Where windings of two different phases lie side by side in a 200 V linear motor, something must keep their wires apart before and after the coil is cast in resin. The wound bobbins have flanges 19.4 mm wide, 55 mm high and 28.5 mm apart over their outsides, and stand at 20 mm pitch; measured from the core's mid-height, a steel plate lies 29 mm above and a wiring board 27.5 mm below, and the slot runs 29.4 mm from the core's spine to its open mouth. Ten are needed for each motor, 5,000 a year, and they must stand 130 °C.

Only 0.6 mm is free between two flanges, so the separator is a flat film. Polyester of class B, 0.25 mm thick, leaves 0.35 mm for sliding it in and for the resin to follow.

It is 56 mm high. Pushed up against the plate, it covers the flanges but for their lowest 0.5 mm and ends 0.5 mm above the wiring board, so it can't hold the board off. Its 28.5 mm length matches the bobbins. With one edge against the spine, it stops 0.9 mm inside the slot's mouth, where resin covers it.

A plain rectangle suits a steel-rule die, which costs little for 5,000 pieces a year. The corners are rounded to 2 mm so that they don't catch on the windings as the film goes in.

The model, in build123d:

```python
"""Phase separator, drawn lying flat: its height runs along x and its length along y. Origin: the middle of one face, which in the motor sits 1 mm above the core's mid-height."""

from build123d import *

BOBBIN_L = 28.5  # 19 turns to a layer
SEPARATOR_L, SEPARATOR_H, SEPARATOR_T, SEPARATOR_R = BOBBIN_L, 56, 0.25, 2  # film in each slot where two phases meet

with BuildPart() as separator:
    with BuildSketch():
        RectangleRounded(SEPARATOR_H, SEPARATOR_L, SEPARATOR_R)
    extrude(amount=SEPARATOR_T)

result = separator.part
```
